- Cross member under the deck that carries an oven's hot chamber. Each oven has three, at the front, middle and rear: 360 a year.
- It joins two 40 mm square steel rails, inner faces 818 mm apart, tops level. Datum: middle of the span, x to the right.
- On top lies a 1 mm deck, held at front and rear by M5 screws at x = ±360.
- At the rear, the chamber's foot presses through the deck over the middle 500 mm with up to 1.5 kN (150 kg with load and blower, all taken here).
- At the front, a 6 mm pad for the door lock meets the forward face from x = 214 to 374, flush with the top. The lock can pull forward with 1.3 kN at x = 200.
- Underneath, at middle and rear, M5 screws hold pipe clips at x = -165, -105 and 15, and an electrical plate at x = 180.
- Warm, dry air.

The bearer is loaded downward at the rear and forward at the front, so I chose square tube, which is equally stiff both ways. It is S235, 40 x 40 x 2 mm, sawn to 818 mm to fit between the rails and powder coated with the welded frame.

The chamber's foot gives 750 N x (409 - 125) mm = 213 N m. At the weakest section, by the nut hole at x = 15, that is about 70 MPa, against a yield of 235. The sag is about 1 mm. The door lock gives 1300 x 609 x 209 / 818 = 202 N m, about 60 MPa.

A closed tube cannot take loose nuts, so every screw gets a blind rivet nut in a 7 mm hole. The holes are countersunk, so that deck and clips lie flat on the tube.

Two holes are on top and four underneath. Only the rear place uses all six, but with one drilling pattern any bearer fits any place, and the frame cannot be welded up with the wrong one.

The part in CadQuery (millimetres):

```python
"""Deck bearer."""

import cadquery as cq

RIVET_NUTS = {4: (6, 6.9, 8, 1.2, 5), 5: (7, 7.9, 9.4, 1.3, 5.5), 6: (9, 9.9, 12, 1.7, 6.5)}  # hole, sunk head, diameter and height of the fold, thread
WIDTH = 900
SKIN = 1
SIDE_X = WIDTH / 2
TUBE = 40
WALL = 2
POST_X = SIDE_X - SKIN - TUBE / 2
SPAN = 2 * POST_X - TUBE
RAIL_HOLES = (-360, -180, 0, 180, 360)  # M5 along each cross rail
CLIP_OUT = 15  # the screw beside a tube's axis
WATER_X = -120
JACKET_RETURN_X = -150

ENDS = RAIL_HOLES[::4]
DECK_SCREWS = [(x, 0) for x in ENDS]
CLIP_SCREWS = [(x, 0) for x in (WATER_X + CLIP_OUT, JACKET_RETURN_X - CLIP_OUT, CLIP_OUT)]
PLATE_SHIMS = [(RAIL_HOLES[3], 0)]

hole, head, *_ = RIVET_NUTS[5]
top = cq.Workplane("XY", origin=(0, 0, TUBE / 2))
underside = cq.Workplane(cq.Plane(origin=(0, 0, -TUBE / 2), xDir=(1, 0, 0), normal=(0, 0, -1)))

bore = cq.Workplane("XY").box(SPAN, TUBE - 2 * WALL, TUBE - 2 * WALL).edges("|X").fillet(WALL)
rail = cq.Workplane("XY").box(SPAN, TUBE, TUBE).edges("|X").fillet(2 * WALL).cut(bore)

# Countersunk holes for the rivet nuts
rail = rail.copyWorkplane(top).pushPoints(DECK_SCREWS).cskHole(hole, head, 90, depth=2 * WALL)
rail = rail.copyWorkplane(underside).pushPoints(PLATE_SHIMS + CLIP_SCREWS).cskHole(hole, head, 90, depth=2 * WALL)

result = rail
```
